- Joins a capillary to the first tube of an evaporator in an R134a circuit.
- Evaporator tube: copper, its end belled to a bore of 8.1, 8 deep.
- Capillary: copper, 2.6 outside, 1.4 bore, on the same axis. Its first bend begins 24 from the bell's floor.
- The capillary has to be the only restriction, and its depth in the joint must be certain.
- Both joints are brazed.
- Proof pressure 40 bar; service from -40 °C up.
- 4,000 a year.

The part steps from 8.1 mm down to 2.6 mm on one axis, so it is a turned piece. Free-cutting brass suits a bar lathe and brazes well to copper.

The outside is a plain 8 mm cylinder, which leaves 0.1 mm for braze in the bell. It is 22 mm long: 8 mm sit in the bell and 14 mm stand out, ending about 2 mm before the capillary bends.

From the outer end a 2.7 mm socket goes 10 mm deep, again with 0.1 mm for braze. A 2.5 mm bore runs on from there. The step between them stops the 2.6 mm capillary. It is 0.1 mm a side, and the capillary, when centred, bears on only 0.05 mm of that, so the bore needs a close tolerance. The bore is also much wider than the capillary's 1.4 mm, so it doesn't throttle the flow.

At 40 bar the end force is 4 x π/4 x 8² = 201 N on about 190 mm² of braze, or 1.1 MPa. Chamfers of 0.5 mm lead it into the bell.

The model, in FreeCAD:

```python
"""Inlet reducer."""

import FreeCAD as App
import Part
from FreeCAD import Vector

TUBE = 8
BRAZE_GAP = 0.1
SOCKET = 10
CAPILLARY = 2.6
REDUCER_L, REDUCER_CHAMFER, REDUCER_BORE = 22, 0.5, 2.5

reducer = Part.makeCylinder(TUBE / 2, REDUCER_L)
rims = [e for e in reducer.Edges if isinstance(e.Curve, Part.Circle)]
reducer = reducer.makeChamfer(REDUCER_CHAMFER, rims)

bore = Part.makeCylinder(REDUCER_BORE / 2, REDUCER_L + 2, Vector(0, 0, -1))
socket = Part.makeCylinder(
    (CAPILLARY + BRAZE_GAP) / 2, SOCKET + 1, Vector(0, 0, REDUCER_L - SOCKET)
)
reducer = reducer.cut(bore).cut(socket)

result = reducer
Part.show(result)
```
